- **Job:** bottom sheet of a cabinet's electrical bay. It carries the upright mounting plate and lets in cooling air.
- **Datum:** centre of the frame, x across, y to the rear.
- **Frame:** the sheet rests on the front and rear rails, 30 mm square tubes whose inner faces lie at y = ±270. The side rails' inner faces and the corner posts lie at x = ±270. Rails may be 1 mm out of place.
- **Fixing points in the rails:** M5 threads at x = ±235, y = ±278.
- **Mounting plate:** about 5 kg with its gear, held by three M5 screws from above at y = -18, x = -220, 0 and 220. Power supplies hang on its front side and reach forward to y = -140.
- **Heat:** about 100 W, without a fan.
- **Below the sheet:** 30 mm free between the rails.
- **Quantity:** 60 a year, indoor use.

A flat sheet spanning 540 mm between two rails would sag and drum under the mounting plate. I fold the two side edges down by 20 mm, so that they act as beams from front to rear. That allows 1.5 mm DC01, laser-cut, folded and powder coated.

The sheet is 536 mm wide, 2 mm clear of the side rails. It is 572 mm long, so it lies 16 mm onto each rail. The folded sides are cut back at the corners to drop between the rails with 2 mm to spare at each end.

The four fixing holes are slots, 9.5 mm front to rear and 5.5 mm across, because the rails can each be 1 mm out.

Sheet this thin holds no useful thread, so the mounting plate gets three 6.4 mm holes for pressed-in M5 nuts.

Below and just ahead of the supplies are 24 slots of 70 x 5 mm, about 8,300 mm² of air inlet.

The part in CadQuery (millimetres):

```python
"""Floor."""

import cadquery as cq

SIDES = (-1, 1)
CLEAR = {3: 3.4, 4: 4.5, 5: 5.5, 6: 6.6, 16: 17.5}
CLINCH_HOLE = {3: 4.2, 4: 5.4, 5: 6.4, 6: 8.7}
CABINET = 600
TUBE = 30
SPAN = CABINET - 2 * TUBE
JIG_PLAY = 1  # the welding jig holds each post and rail within this of its place
TRAY_W, TRAY_L, TRAY_T, TRAY_LIP = 536, 572, 1.5, 20
TRAY_SCREW_X, TRAY_SCREW_Y, TRAY_SLOT = 235, 278, 9.5
AIR_SLOT = (70, 5)
AIR_SLOT_PITCH = (90, 14)
PLATE_Y = -40
PLATE_SCREW_X, PLATE_SCREW_Y = (-220, 0, 220), 22


def corners(length, width):
    return [(sx * length / 2, sy * width / 2) for sx in SIDES for sy in SIDES]


TRAY_SCREWS = [(sx * TRAY_SCREW_X, sy * TRAY_SCREW_Y) for sy in SIDES for sx in SIDES]
PLATE_SCREWS = [(x, PLATE_Y + PLATE_SCREW_Y) for x in PLATE_SCREW_X]


def tray():
    """Sheet that lies on the front and rear rails, its sides folded down between them."""
    inside = (
        cq.Workplane("XY", origin=(0, 0, -TRAY_T))
        .rect(TRAY_W - 2 * TRAY_T, TRAY_L)
        .extrude(TRAY_T - TRAY_LIP)
        .edges("|Y and >Z")
        .fillet(TRAY_T)
    )
    return (
        cq.Workplane("XY")
        .rect(TRAY_W, TRAY_L)
        .extrude(-TRAY_LIP)
        .edges("|Y and >Z")
        .fillet(2 * TRAY_T)
        .cut(inside)
        .pushPoints(corners(TRAY_W, TRAY_L))
        .rect(6 * TRAY_T, TRAY_L - SPAN + 4 * JIG_PLAY)
        .cutBlind(-TRAY_LIP)
        .pushPoints(TRAY_SCREWS)
        .slot2D(TRAY_SLOT, CLEAR[5], 90)
        .cutBlind(-TRAY_T)
    )


floor = (
    tray()
    .pushPoints(PLATE_SCREWS)
    .circle(CLINCH_HOLE[5] / 2)
    .cutBlind(-TRAY_T)
    # air enters under the supplies
    .center(0, PLATE_Y - 100)
    .rarray(*AIR_SLOT_PITCH, 4, 6)
    .slot2D(*AIR_SLOT)
    .cutBlind(-TRAY_T)
)

result = floor
```
